- Sits between an actuator's rod and a coil spring, so that the rod presses a floor brush down softly.
- Datum: the axis of the 6 mm cross pin that joins it to the rod; z up.
- Guide tube: stainless, 30 mm bore, upright. The piece slides in it over 34 mm, all day.
- Rod: 20 mm across, coming from above and ending 6.5 mm below the pin's axis. It leans by up to 0.8 degrees.
- Spring: 28 mm outside, 2.5 mm wire, its top 18 mm below the pin's axis. It pushes up with 131 N at most.
- Dirty water gets into the tube, and nobody will grease it.
- 300 a year.

Without grease, in dirty water and against stainless, acetal is the natural choice: it slides dry and hardly swells. At 300 a year it is turned from bar and cross-drilled.

The outside is 29.5 mm, a quarter of a millimetre clear all round in the tube. The length is 28 mm, nearly the diameter, so the piece doesn't cock and jam.

From above, a 21 mm bore takes the rod with 0.5 mm all round, enough for its lean. The bore stops 9 mm below the pin, 2.5 mm short of touching the rod, so the force always goes through the pin. Below it a solid 9 mm floor spreads the spring's push.

The pin bears on two walls of 4.25 mm: 131 N / (6 × 8.5 mm²) = 2.6 MPa, little for acetal. Its hole is 6.1 mm, and the upper outer rim is chamfered.

CAD program (FreeCAD, mm):

```python
"""Plunger. It takes the end of the actuator's rod, and stands on the spring."""

import FreeCAD as App
import Part
from FreeCAD import Vector

X = Vector(1, 0, 0)
Z = Vector(0, 0, 1)


def lathe(*profile):
    """A body of revolution about z from corners (diameter, z)."""
    points = [Vector(d / 2, 0, z) for d, z in profile]
    face = Part.Face(Part.makePolygon(points + points[:1]))
    return face.revolve(Vector(0, 0, 0), Z, 360)


PIN_D = 6
EYE_W = 20
GUIDE_D = 35
GUIDE_WALL = 2.5
PLUNGER_ZS = (-18, 10)
PLUNGER_D, PLUNGER_BORE, PLUNGER_FLOOR = GUIDE_D - 2 * GUIDE_WALL - 0.5, EYE_W + 1, -9
PLUNGER = ((PLUNGER_D - 1, PLUNGER_ZS[1]), (PLUNGER_D, PLUNGER_ZS[1] - 0.5), (PLUNGER_D, PLUNGER_ZS[0]))

p = lathe((0, PLUNGER_ZS[1]), *PLUNGER, (0, PLUNGER_ZS[0]))
p = p.cut(Part.makeCylinder(PLUNGER_BORE / 2, PLUNGER_ZS[1] - PLUNGER_FLOOR, Vector(0, 0, PLUNGER_FLOOR), Z))
p = p.cut(Part.makeCylinder((PIN_D + 0.1) / 2, 40, Vector(-20, 0, 0), X))

result = p.removeSplitter()
Part.show(result)
```
